- Carries a crawler's sprocket between a planetary reducer and an outboard bearing.
- Datum: the sprocket's middle plane, on the axis; plus is outboard.
- Reducer flange: face at -111, 100 mm across, with a 50 mm pilot 6 mm long and eight M10 threads, 20 deep, on an 80 mm circle.
- Sprocket: 12 mm thick, 50.6 mm bore, eight 11 mm holes on the same circle. It must come off from outside.
- Bearing: 35 mm bore, inner ring from 45.6 to 88.5. It has to find its own place by 2 mm either way before it is locked.
- An M10 bolt with a washer keeps the outer end.
- 1,094 N m at peak, both ways, and 6.0 kN of track pull.
- Mud and water. 120 a year.

Torque that reverses all day would work a key loose, so friction carries it. Eight long M10 screws pass through sprocket and shaft into the reducer's flange. At 40 kN each and a friction of 0.15 they hold 8 x 40 x 0.15 x 40 mm = 1,920 N m, against 1,094. They must be of class 10.9, since an 8.8 screw yields at about 37 kN.

That makes the shaft a drum, 100 mm across and 105 long, with eight 11 mm holes. It is turned from C45 and blackened. A 50 mm recess sits on the reducer's pilot, and a 50 mm seat at the other end centres the sprocket. A 45 mm pocket inside the drum saves about 1 kg and leaves 12 mm of wall to the screw holes.

The journal is 34.98 mm, so the bearing slides on. It runs from 43.6 to 90.5, 2 mm past the ring at each end, which gives the float. Its end is tapped M10, 25 deep.

The model, in CadQuery:

```python
"""Drive shaft."""

import math
import cadquery as cq

DISC_T = 12
BEAM_U = 95
BEAM_T = 5
UNIT_H = 44.4
UNIT_RING = 42.9
HUB_D = 50
HUB_FLANGE_D = 100
HUB_PCD = 80
HUB_SCREWS = 8
JOURNAL_D, FIT = 35, 0.02  # a fit's clearance comes off the shaft
OUTPUT_U = -111
OUTPUT_PILOT_L = 6
SHAFT_POCKET_D, SHAFT_POCKET_L = 45, 90  # lightens the drive shaft's drum
RING_U = BEAM_U - BEAM_T - UNIT_H  # inner end of the outboard bearing's ring
SHAFT_FLOAT = 2  # at each end of that ring: it finds its place before its set screws are tightened, and the reducer's bearings take a turn's side thrust
SHOULDER_U, SHAFT_U1 = RING_U - SHAFT_FLOAT, RING_U + UNIT_RING + SHAFT_FLOAT
END_TAP = 25
CLEAR = {3: 3.4, 5: 5.5, 6: 6.6, 8: 9, 10: 11, 12: 13.5, 14: 15.5}  # clearance holes


def polar(radius, degrees):
    return radius * math.cos(math.radians(degrees)), radius * math.sin(math.radians(degrees))


def bolt_circle(diameter, count, first=0):
    return [polar(diameter / 2, first + 360 * k / count) for k in range(count)]


def half_section(corners):
    """Half the section of a round piece about z, from (diameter, z) corners."""
    return cq.Workplane("XZ").polyline([(d / 2, z) for d, z in corners]).close()


HUB_HOLES = bolt_circle(HUB_PCD, HUB_SCREWS, 180 / HUB_SCREWS)


def tapped_end(z, way):
    """(diameter, z) corners of the M10 hole in a shaft's end, from its mouth to the drill's point."""
    return [(10, z), (10, z - way * END_TAP), (8.5, z - way * END_TAP), (8.5, z - way * (END_TAP + 6)), (0, z - way * (END_TAP + 7.5))]


def make_drive_shaft():
    """A drum on the pilot of the reducer's output flange, with a journal for the outboard bearing. Eight long screws clamp sprocket and drum to the flange:
    at 40 kN each and a friction of 0.15 they hold 1,900 N m, against the motor's peak of 1,094."""
    seat, floor, recess, journal = -DISC_T / 2, OUTPUT_U + SHAFT_POCKET_L, OUTPUT_U + OUTPUT_PILOT_L + 2, JOURNAL_D - FIT
    return (
        half_section([(0, floor), (SHAFT_POCKET_D, floor), (SHAFT_POCKET_D, recess), (HUB_D, recess), (HUB_D, OUTPUT_U + 1),
                      (HUB_D + 2, OUTPUT_U), (HUB_FLANGE_D - 2, OUTPUT_U), (HUB_FLANGE_D, OUTPUT_U + 1),
                      (HUB_FLANGE_D, seat - 1), (HUB_FLANGE_D - 2, seat), (HUB_D, seat), (HUB_D, SHOULDER_U - 1), (HUB_D - 2, SHOULDER_U),
                      (journal, SHOULDER_U), (journal, SHAFT_U1 - 1), (journal - 2, SHAFT_U1), *tapped_end(SHAFT_U1, 1)])
        .revolve(360, (0, 0), (0, 1))
        .copyWorkplane(cq.Workplane("XY", origin=(0, 0, seat)))
        .pushPoints(HUB_HOLES)
        .hole(CLEAR[10])
    )


result = make_drive_shaft()
```
